A hose bracket on a painting robot sticks out from an upright wall and needs a strut from above.

Requirements:
- Upper end: an upright steel plate, 54 mm high and at least 46 mm wide round the strut. The strut's axis meets its face at the plate's mid-height; this point is the datum. Here a 9 mm hole goes through the plate into the strut; the plate is later screwed flat to the wall, which covers the hole.
- Lower end: a level steel ledge, 92 mm below the datum. The axis meets it 106 mm out from the plate's face. The ledge is 74 mm long in that direction and 54 mm wide, but along one long edge the last 10 mm round off into a bend. The axis lies 24 mm from the other long edge.
- Both joints are permanent, with room for the joint all round on plate and ledge.
- Load, from a tug on the hoses: 300 N along the strut, pull or push, or 200 N sideways, 178 mm out from the plate and 138 mm below the datum.
- Surroundings: overspray and solvent; no pockets that hold paint.
- Quantity: 600 a year.

A drop of 92 mm over a run of 106 mm sets the slope at 41° and the length on the axis at 140 mm. The simplest strut is a piece of steel tube, sawn to a mitre at each end so that it sits flat on both faces and can be welded all round. The upper cut is 41° off square, the lower one 49°.

I take 36 × 2 mm tube in S235. The lengthwise load gives 300 / 214 mm² = 1.4 MPa. The sideways one has a lever of 178 × cos 41° + 138 × sin 41° = 225 mm along the strut and gives 200 × 225 / 1,720 mm³ = 26 MPa, so strength does not decide the size. The wall is thick enough to weld without burning through. The mitred ends are ovals, 48 × 36 mm on the plate and 55 × 36 mm on the ledge, and both leave a margin for the weld: 3 mm above and below on the plate, and on the ledge 2 mm of flat before the bend, enough for a fillet with 2 mm legs, whose 1.4 mm throat sees only about 26 × 2 / 1.4 = 37 MPa. The hole in the plate lets the hot air out while the last weld is closed. A round tube with closed ends has no pocket for overspray; the sharpest corner, 41° under the tube on the ledge, must be filled by the weld.

CAD program (OpenSCAD, mm):

```openscad
// Bracket stay. The origin is the datum, and z runs down the strut's axis from plate to ledge.
//
// The planes of plate and ledge are given in the robot's coordinates, where z is up.

$fn = 96;

STAY_FOOT_Z = 722;
HEAD_TOP = 630;
STAY = 36;
STAY_WALL = 2;
STAY_RISE = 41;
STAY_LENGTH = (STAY_FOOT_Z - HEAD_TOP) / sin(STAY_RISE);
eps = 0.01;

module disc(diameter, start, end) {
    translate([0, 0, start])
        cylinder(d = diameter, h = end - start);
}

// The space between plate and ledge, seen along y
module between_faces() {
    plate = STAY * tan(STAY_RISE);
    ledge = STAY / tan(STAY_RISE);
    rotate([90, 0, 0])
        linear_extrude(2 * STAY, center = true)
            polygon([
                [-STAY, -plate],
                [STAY, plate],
                [STAY, STAY_LENGTH - ledge],
                [-STAY, STAY_LENGTH + ledge]
            ]);
}

intersection() {
    difference() {
        disc(STAY, -STAY, STAY_LENGTH + STAY);
        disc(STAY - 2 * STAY_WALL, -STAY - eps, STAY_LENGTH + STAY + eps);
    }
    between_faces();
}
```
